Please design the piece that carries a front drive wheel of a 5 kg indoor robot on its gearmotor.

Measure from the gearmotor's mounting face, along the shaft. The shaft is 6 mm, and 5.5 mm over a flat that runs from 9 mm to its end at 21 mm. A fixed boss round it, 12 mm across, ends at 6 mm.

The wheel has a 4 mm web with a 10.1 mm bore and five 3.4 mm holes on a 22 mm circle. Its tyre reaches 7 mm back and 20 mm out from the web's inner face. It must clear the robot's side, which stands out to 5.2 mm, and a hanging hand that comes as near as 44.5 mm.

The motor stalls at 1.6 N m and the wheel carries 15 N. Hand tools must free it from the shaft. We need ten a year.

The tyre has to fit between the robot's side and the hand, so the hub must be short. It starts at 7 mm, 1 mm off the fixed boss. An 8 mm boss and a 4.5 mm flange put the web at 19.5 mm. The tyre then runs from 12.5 to 39.5 mm, with 7.3 mm free inside and 5 mm outside.

I turn it from 6061-T6 bar, so bore, flange face and pilot can run true to each other. The bore is 6.02 mm. A 10 mm pilot, 3 mm long, centres the wheel, and five M3 threads in the 30 mm flange hold it. At stall each screw sees 1.6 / 0.011 / 5 = 29 N.

One M4 set screw grips the shaft. It sits 4 mm up the boss, 11 mm from the motor's face, so its full width lies on the flat. The 16 mm boss leaves a 5 mm wall for it, about seven turns of thread.

The part in FreeCAD (millimetres):

```python
"""Wheel hub. Z runs outward along the shaft from the hub's inner end, 7 mm from the gearmotor's mounting face."""

import math
import FreeCAD as App
import Part
from FreeCAD import Vector

WHEEL_HUB_D = 16
WHEEL_HUB_L = 8
WHEEL_FLANGE_D = 30
WHEEL_FLANGE_T = 4.5
WHEEL_PILOT_D = 10
WHEEL_PILOT_L = 3
WHEEL_BOLTS = 22
SPOKES = 5
MOTOR_SHAFT = 6
sin, cos = (lambda a, f=f: f(math.radians(a)) for f in (math.sin, math.cos))


def ring(d, count, start=0):
    """Points spaced evenly on a circle of diameter d."""
    return [Vector(d / 2 * cos(start + 360 * k / count), d / 2 * sin(start + 360 * k / count), 0) for k in range(count)]


def turned(*profile):
    """A half section (radius, z) revolved about Z."""
    points = [Vector(x, 0, z) for x, z in profile]
    section = Part.Face(Part.makePolygon(points + points[:1]))
    return section.revolve(Vector(0, 0, 0), Vector(0, 0, 1), 360)


r, flange, pilot, seat = WHEEL_HUB_D / 2, WHEEL_FLANGE_D / 2, WHEEL_PILOT_D / 2, WHEEL_HUB_L + WHEEL_FLANGE_T
bore, end = (MOTOR_SHAFT + 0.02) / 2, seat + WHEEL_PILOT_L
hub = turned((bore + 0.4, 0), (r - 0.5, 0), (r, 0.5), (r, WHEEL_HUB_L), (flange - 0.5, WHEEL_HUB_L), (flange, WHEEL_HUB_L + 0.5), (flange, seat),
             (pilot, seat), (pilot, end - 0.5), (pilot - 0.5, end), (bore, end), (bore, 0.4))
holes = [Part.makeCylinder(1.5, end, p) for p in ring(WHEEL_BOLTS, SPOKES, 90)]  # M3
holes.append(Part.makeCylinder(2, r + 1, Vector(0, 0, WHEEL_HUB_L / 2), Vector(0, 1, 0)))  # M4 set screw on the shaft's flat

result = hub.cut(holes)
Part.show(result)
```
